In an omni wheel, five rollers sit in a flat row. Their pins lie in a 2 mm middle plate between two covers. This is the cover that faces the spacer between the wheel's two rows.

Requirements, from the wheel's axis:
- Close one side of the pin seats, which lie 23.5 mm out and are 26.4 mm long
- Clear five rollers, 72° apart: 21 mm long over their bushes, 13 mm at the crown, barrel-shaped to a 30 mm wheel radius
- Fit a spigot of 11.96 mm and pass four M3 screws, evenly spaced on a 21 mm circle, one of them in line with the spacer's pin
- Five M2.5 x 8 screws, 23 mm out and midway between rollers, come through the other 3 mm cover and the middle plate and must hold here; the other row's rollers stand only 1.8 mm behind, which leaves no room for nuts
- A 2 mm pin stands 3.7 mm out of the spacer, 14.5 mm from the axis in line with one of those screws, and sets the row's angle
- Stay off the floor, 30 mm away
- 60 a year

With no room for nuts, this plate has to be the nut. I laser-cut it from 3 mm 5052 aluminium and tap the five outer holes M2.5. An 8 mm screw then passes 5 mm of other plates and fills the whole 3 mm of thread.

The outline is a 58 mm disc with five pockets, which leaves five arms and 1 mm to the floor. Each pocket is 21.6 mm wide, 0.6 mm more than the roller over its bushes. Its bottom follows the barrel at 0.7 mm. That leaves about 1.5 mm of metal between a tapped hole and the pocket beside it. The pockets stop short of the pins' ends, so the arms cover the seats.

The 12 mm bore centres the plate on the spigot, with 0.04 mm of play. Laser cutting holds only about 0.1 mm, so I have the bore cut at 11.7 mm and ream it to 12 H7. A 2.3 mm hole takes the spacer's pin, with enough play to go together by hand.

The part in FreeCAD (millimetres):

```python
"""Wheel back plate."""

import math
import FreeCAD as App
import Part
from FreeCAD import Vector

M25 = 2.5
M3_CLEAR = 3.4
WHEEL_R = 30
ROLLERS = 5
ROLLER_D = 13
ROLLER_AT = WHEEL_R - ROLLER_D / 2
ROLLER_PITCH = 360 / ROLLERS
CORE_L = 20
BUSH_LIP = 0.5
PIN_D = 2
STAR_R = 29
STAR_BORE = 12
COVER_T = 3
POCKET_W, POCKET_GAP, POCKET_CORNER = CORE_L + 2 * BUSH_LIP + 0.6, 0.7, 1.5
TIP_AT, BOLT_CIRCLE, BOLTS = 23, 21, 4
CLOCK_AT = 14.5
CLOCK_HOLE = PIN_D + 0.3


def polar(radius, angle):
    return radius * math.cos(math.radians(angle)), radius * math.sin(math.radians(angle))


TIP_HOLES = [polar(TIP_AT, k * ROLLER_PITCH) for k in range(ROLLERS)]
HUB_HOLES = [polar(BOLT_CIRCLE / 2, k * 360 / BOLTS) for k in range(BOLTS)]
thickness = COVER_T
tip_hole = M25

# Pocket: an arc towards the hub, rounded into two straight sides
pocket_r = WHEEL_R + POCKET_GAP
pocket_end = 2 * ROLLER_AT
half_w = POCKET_W / 2
arc_centre = Vector(pocket_end, 0, 0)
corner_angle = 180 - math.degrees(math.asin((half_w - POCKET_CORNER) / (pocket_r - POCKET_CORNER)))
corner_centre = arc_centre + Vector(*polar(pocket_r - POCKET_CORNER, corner_angle), 0)

side = corner_centre + Vector(0, POCKET_CORNER, 0)
corner_mid = corner_centre + Vector(*polar(POCKET_CORNER, (90 + corner_angle) / 2), 0)
arc_end = arc_centre + Vector(*polar(pocket_r, corner_angle), 0)
side_low, corner_mid_low, arc_end_low = [Vector(p.x, -p.y, 0) for p in (side, corner_mid, arc_end)]
outer = Vector(pocket_end, half_w, 0)
outer_low = Vector(pocket_end, -half_w, 0)

pocket_wire = Part.Wire([
    Part.LineSegment(outer, side).toShape(),
    Part.Arc(side, corner_mid, arc_end).toShape(),
    Part.Arc(arc_end, Vector(pocket_end - pocket_r, 0, 0), arc_end_low).toShape(),
    Part.Arc(arc_end_low, corner_mid_low, side_low).toShape(),
    Part.LineSegment(side_low, outer_low).toShape(),
    Part.LineSegment(outer_low, outer).toShape(),
])
pocket = Part.Face(pocket_wire).extrude(Vector(0, 0, thickness))


def hole(diameter, x, y):
    return Part.makeCylinder(diameter / 2, thickness, Vector(x, y, 0))


# The seam of the disc lies in a pocket, so that each tip keeps one outer face
star = Part.makeCylinder(STAR_R, thickness)
star.rotate(Vector(0, 0, 0), Vector(0, 0, 1), ROLLER_PITCH / 2)

cutters = [
    pocket.rotated(Vector(0, 0, 0), Vector(0, 0, 1), (k + 0.5) * ROLLER_PITCH)
    for k in range(ROLLERS)
]
cutters.append(hole(STAR_BORE, 0, 0))
cutters += [hole(M3_CLEAR, x, y) for x, y in HUB_HOLES]
cutters += [hole(tip_hole, x, y) for x, y in TIP_HOLES]
cutters.append(hole(CLOCK_HOLE, CLOCK_AT, 0))

for cutter in cutters:
    star = star.cut(cutter)

result = star.removeSplitter()
Part.show(result)
```
